On a robot's vacuum gripper, a plastic ejector is screwed upright into the top of a 76 mm wide manifold, and it needs side support near its foot. With zero on the manifold's top face at the gripper's centre, the ejector stands 60 mm in front. Its shank is Ø16 and widens to a Ø40 body at 14.5 mm height. The gripper's upright front face lies 39 mm in front of the centre and has two M4 threads, 23 mm either side and 6 mm up, behind a 2 mm cover sheet. Somebody may push the ejector with 250 N at 40 mm height. The ejector is screwed in from above before that front face is in place; 4,000 a year.

The push tips the ejector about the manifold's face. Support at the top of the shank then takes 250 × 40 / 14 = 714 N, so I make the block as high as the shank allows: 14 mm, with 0.5 mm left under the ejector's body.

It is milled from 6061 bar, 76 mm wide like the manifold and 41 mm deep, from the gripper's face to 20 mm beyond the ejector's axis. A Ø16.5 hole lets the shank through from above with 0.25 mm a side, so the thread still decides where the ejector stands.

Two long M4 screws run through the block into the gripper. If the push is outward, the block pries about its lower edge, and each screw takes 714 × 14 / 6 / 2 = 833 N, or 95 MPa on an M4 thread's stress area. Counterbores 1.5 mm deep give their heads a flat seat. The upper corners are rounded with R9, since hands come near them.

CAD program (CadQuery, mm):

```python
"""Ejector holder. The manifold's top face lies at z = -82, and the gripper's front is toward -y."""

import cadquery as cq

CLEAR = {3: 3.4, 4: 4.5, 5: 5.5, 6: 6.6}
COUNTERBORE = {3: 6, 4: 7.5, 5: 9}
BODY_BOTTOM = -82
BODY_DEPTH = 74
COVER = 2
RIB_X = 23
MANIFOLD_W = 76
EJECTOR_Y = -60
HOLDER_H = 14
HOLDER_FRONT = -80
HOLDER_SCREW_Z = -76
HOLDER_SHOULDER = 9

holder_depth = -BODY_DEPTH / 2 - COVER - HOLDER_FRONT

holder = (
    cq.Workplane("XY", origin=(0, HOLDER_FRONT, BODY_BOTTOM))
    .box(MANIFOLD_W, holder_depth, HOLDER_H, centered=(True, False, False))
    .edges("|Y and >Z").fillet(HOLDER_SHOULDER)
    .edges("|Y and <Z").fillet(0.5)
)

# ejector bore
holder = (
    holder.copyWorkplane(cq.Workplane("XY", origin=(0, EJECTOR_Y, BODY_BOTTOM + HOLDER_H)))
    .hole(16.5)
)

# counterbored screw holes from the front
holder = (
    holder.copyWorkplane(cq.Workplane("XZ", origin=(0, HOLDER_FRONT, 0)))
    .pushPoints([(x, HOLDER_SCREW_Z) for x in (-RIB_X, RIB_X)])
    .cboreHole(CLEAR[4], COUNTERBORE[4], 1.5)
)

result = holder
```
